A vehicle's lift has two cross shafts, each of which turns through 53 degrees and makes the 70 mm arms at its ends move as one. Measured from the shaft's middle, plain bearings of 40 mm bore and 26 mm length end at 212.8 mm on each side, and the 20 mm thick arms begin at 214 mm, with 32 mm square holes. Up to 760 N m passes from end to end, and up to 7.7 kN acts on each arm 245 mm from the middle, trying to tilt it; under this the arms' ends may lag each other by 1.5 mm at most. On one of the shafts a drive rod also pushes one arm with up to 22 kN, 205.5 mm from the middle. The bearings' supports lean slightly under load. The shaft goes in endwise through 56 mm holes; 600 are made a year.

Twist decides the diameter. Over 428 mm a 42 mm bar gives way by 0.013 rad under 760 N m, about 1 mm at the arm's end; a 36 mm bar would give 1.7 mm.

I turn it from bright 42CrMo4 bar. The journals are ground to 39.9 mm, 0.1 under the bearings' bore, so that a leaning support doesn't pinch them. There 7.7 kN x 46 mm bends the shaft with 57 MPa; the drive rod's 22 kN x 6 mm adds 21 MPa at most.

The ends are milled to squares of 31.92 mm. Both squares are cut in the same set-ups, so the two arms stand at the same angle. Torsion is highest here, about 110 MPa.

Each end has an M16 thread 26 mm deep. The shaft ends 0.5 mm inside the arm's outer face, so a cap under the screw clamps the arm against the shoulder and stops it tilting. The drive rod tilts its arm hardest, with 22 kN x 18.5 mm, about 410 N m, and the 7.7 kN x 21 mm on the same arm adds 160 N m at most, 570 N m in all; tightened to 200 N m, the screw holds an arm against 580 N m, so it has little to spare and must get its full torque.

CAD program (build123d, mm):

```python
"""Lift shaft."""

import math
from build123d import *

PITCH = {3: 0.5, 4: 0.7, 5: 0.8, 6: 1, 8: 1.25, 10: 1.5, 12: 1.75, 16: 2}
TAP_DRILL = {3: 2.5, 4: 3.3, 5: 4.2, 6: 5, 8: 6.8, 10: 8.5, 16: 14}
LEAD_IN = 1


def tan(angle):
    return math.tan(math.radians(angle))


def blind_thread(d, depth):
    """The room of a blind tapped hole with its pilot, mouth at the origin."""
    core, pilot = TAP_DRILL[d] / 2, depth + 2 * PITCH[d]
    return turned([(0, 0), (d / 2, 0), (d / 2, -depth), (core, -depth), (core, -pilot), (0, -pilot - core / tan(70))])


def turned(profile):
    """A solid of revolution about Z from its (radius, z) corners."""
    with BuildPart(mode=Mode.PRIVATE) as part:
        with BuildSketch(Plane.XZ):
            Polygon(*profile, align=None)
        revolve(axis=Axis.Z)
    return part.part


GAP = 0.5  # the shaft ends so far inside each arm's outer face
END_PLAY = 0.2
SHAFT_D = 42
SHAFT_BUSH = (40, 44, 26, 53, 2)
SQUARE = 32
SQUARE_PLAY = 0.08
SHAFT_PLAY, SHAFT_SHIM = 0.1, (40, 50, 1)  # the play lets a bearing's support lean; a shim between each bearing and its arm is picked to leave the end play
ARM_Y = 214
ARM_T = 20
SHAFT_THREAD = 26
BLOCK_END = ARM_Y - SHAFT_SHIM[2] - END_PLAY - SHAFT_BUSH[4]


def both_ends(end):
    return [(0, end[0][1]), *end, *[(r, -z) for r, z in reversed(end)], (0, -end[0][1])]


SHAFT_END = ARM_Y + ARM_T - GAP
SHAFT_SHOULDER = BLOCK_END - SHAFT_BUSH[2]


def lift_shaft_end():
    journal = (SHAFT_BUSH[0] - SHAFT_PLAY) / 2
    return [(journal - LEAD_IN, SHAFT_END), (journal, SHAFT_END - LEAD_IN), (journal, SHAFT_SHOULDER), (SHAFT_D / 2, SHAFT_SHOULDER - 2)]


with BuildPart() as part:
    add(turned(both_ends(lift_shaft_end())))
    for end in (Plane.XY.offset(ARM_Y), Plane.YX.offset(ARM_Y)):
        with BuildSketch(end):
            Circle(SHAFT_D / 2)
            Rectangle(SQUARE - SQUARE_PLAY, SQUARE - SQUARE_PLAY, mode=Mode.SUBTRACT)
        extrude(amount=ARM_T, mode=Mode.SUBTRACT)
    with Locations(Pos(0, 0, SHAFT_END), Location((0, 0, -SHAFT_END), (180, 0, 0))):
        add(blind_thread(16, SHAFT_THREAD), mode=Mode.SUBTRACT)

result = part.part
```
